A trolley's coin lock needs a sliding drawer that takes a one-euro coin (23.25 x 2.33 mm), carries it to the works and hands it back. 50,000 a year.

It slides 26.2 mm in a room 4.4 mm high, through a rear opening 32.8 mm wide. Datum: the coin's rear edge with the drawer pushed home. The casing's rear face lies 2 mm behind it. Inside, the room reaches 24.3 mm from the centre line. Ribs on both sides can stop the drawer: at home 39 mm ahead, from 18.6 mm off the centre line; when open 9.8 mm ahead, from 16.4 mm off it. Two levers lie ahead, one on each side of the centre line. The coin's front edge must reach their pads, which wait 22 mm ahead and within 3.5 mm of the centre line.

Each lever has a tooth that swings outward to lock the drawer at home. It then reaches 15 mm from the centre line, and 15.7 mm while the coin is being pushed home, between 39 and 44 mm ahead. At rest it stays within 13.6 mm. With the drawer open, nobody may be able to turn the levers with a stick.

A 3.8 mm spring, 22 mm to the left, pushes the drawer out. A thumb on the open tray can press with 60 N. Rain gets in. Coins larger than a euro must not fit.

The drawer is a tray with two prongs, die cast in zinc. The prongs run forward beside the levers, and with the drawer open their ends still stand beside the teeth, so a stick cannot turn the levers. They also carry the open tray, which is why I want metal. I estimate that it yields at about 85 N on its end, to be tested.

The pocket is 23.6 mm across at its floor and 2.6 mm deep. Its wall has 3° of draft, so the floor does the gauging. A 12 mm hole below lets a finger push the coin out. The pocket is open in front, so that the coin's edge meets the pads.

Each prong is 2.2 mm wide from the tray to its lug, and 4.4 mm wide from there on, with a notch 2 mm deep for the tooth. The narrow run yields first under the thumb. The notch's rear wall slopes, which leaves more metal beside the lug there. The lugs reach 24 mm from the centre line; the left one takes the spring, and both stop the slide.

A thumb rest stands 4 mm above the 4 mm tray.

CAD program (FreeCAD, mm):

```python
"""Coin drawer. A pocket for the coin and two prongs that run beside the levers, so that these can turn only when it is home.
x runs forward from a point 24 mm ahead of the brief's datum, y to the left from the centre line, and z up from the underside."""

from math import radians, tan
import FreeCAD as App
import Part
from FreeCAD import Vector

WORKS_T = 4
POCKET_X, POCKET_D, POCKET_DEEP, FINGER_D, THUMB_T, THUMB_WIDE, THUMB_HIGH = -12.2, 23.6, 2.6, 12, 2.5, 24, 8  # the drawer as pushed home
DRAWER_REAR = -29
DRAWER_FRONT = 43.5
DRAWER_HALF = 16.2
PRONG_Y, LUG_X, LUG_Y, NOTCH_X, NOTCH_Y = (14, 18.4), (12, 15), 24, (13.7, 21.5), 16  # its two prongs, their lugs, and the notches for the levers' teeth
NOTCH_RAKE, DRAWER_DRAFT, POCKET_DRAFT = 1.5, 1.5, 3  # the notch's rear wall follows the tooth, which leaves more metal beside the lug
DRAWER_MOUTH = [(-1, PRONG_Y[0], 1), (-1, 7, 0.5), (-3, 5.5, 0.5)]  # lets the coin's edge reach the levers
SHARP = 0.001  # radius of a sharp inner corner, which the draft opens into a cone


def outline(corners, z=0, inset=0):
    """Straights and tangent arcs through corners (x, y, radius), counterclockwise, at height z and moved inwards by inset."""
    up = Vector(0, 0, 1)
    points, runs = [Vector(x, y, z) for x, y, _ in corners], []
    for i, (p, (_, _, r)) in enumerate(zip(points, corners)):
        r = max(r, SHARP)
        before, after = (p - points[i - 1]).normalize(), (points[(i + 1) % len(points)] - p).normalize()
        reach = r * tan(before.getAngle(after) / 2)
        side = 1 if before.cross(after).z > 0 else -1
        centre = p - before * reach + up.cross(before) * (side * r)
        a = p - before * reach + up.cross(before) * inset
        b = p + after * reach + up.cross(after) * inset
        middle = centre + (p - centre).normalize() * (r - side * inset)
        runs.append((a, middle, b))
    edges = []
    for (a, middle, b), (following, _, _) in zip(runs, runs[1:] + runs[:1]):
        edges.append(Part.Arc(a, middle, b).toShape())
        edges.append(Part.LineSegment(b, following).toShape())
    return Part.Wire(edges)


def mirrored(half):
    return [*half, *((x, -y, r) for x, y, r in half[::-1])]


def slot(x, y, r, z):
    """Slot along y, with its end arcs of radius r centred on (x, -y) and (x, y)."""
    return Part.Wire([
        Part.LineSegment(Vector(x + r, -y, z), Vector(x + r, y, z)).toShape(),
        Part.Arc(Vector(x + r, y, z), Vector(x, y + r, z), Vector(x - r, y, z)).toShape(),
        Part.LineSegment(Vector(x - r, y, z), Vector(x - r, -y, z)).toShape(),
        Part.Arc(Vector(x - r, -y, z), Vector(x, -y - r, z), Vector(x + r, -y, z)).toShape(),
    ])


inner, outer = PRONG_Y
half = [(DRAWER_REAR, DRAWER_HALF, 2), (LUG_X[0], DRAWER_HALF, 0.3), (LUG_X[0], LUG_Y, 0.5), (LUG_X[1], LUG_Y, 0.5), (LUG_X[1], outer, 0), (DRAWER_FRONT, outer, 1), (DRAWER_FRONT, inner, 1),
        (NOTCH_X[1], inner, 0.15), (NOTCH_X[1], NOTCH_Y, 0.3), (NOTCH_X[0] + NOTCH_RAKE, NOTCH_Y, 1), (NOTCH_X[0], inner, 0.3), *DRAWER_MOUTH]
corners = mirrored(half[::-1])
draft = tan(radians(DRAWER_DRAFT))
drawer = Part.makeLoft([outline(corners), outline(corners, WORKS_T, WORKS_T * draft)], True, True)

thumb_x, thumb_y = DRAWER_REAR + THUMB_T / 2 + 0.2, (THUMB_WIDE - THUMB_T) / 2
thumb = Part.makeLoft([
    slot(thumb_x, thumb_y, THUMB_T / 2, WORKS_T),
    slot(thumb_x, thumb_y, THUMB_T / 2 - (THUMB_HIGH - WORKS_T) * draft, THUMB_HIGH),
], True, True)
drawer = drawer.fuse(thumb)
for d, deep in ((FINGER_D, WORKS_T), (POCKET_D, POCKET_DEEP)):
    pocket = Part.makeCone(d / 2, d / 2 + deep * tan(radians(POCKET_DRAFT)), deep, Vector(POCKET_X, 0, WORKS_T - deep))
    drawer = drawer.cut(pocket)

result = drawer
Part.show(result)
```
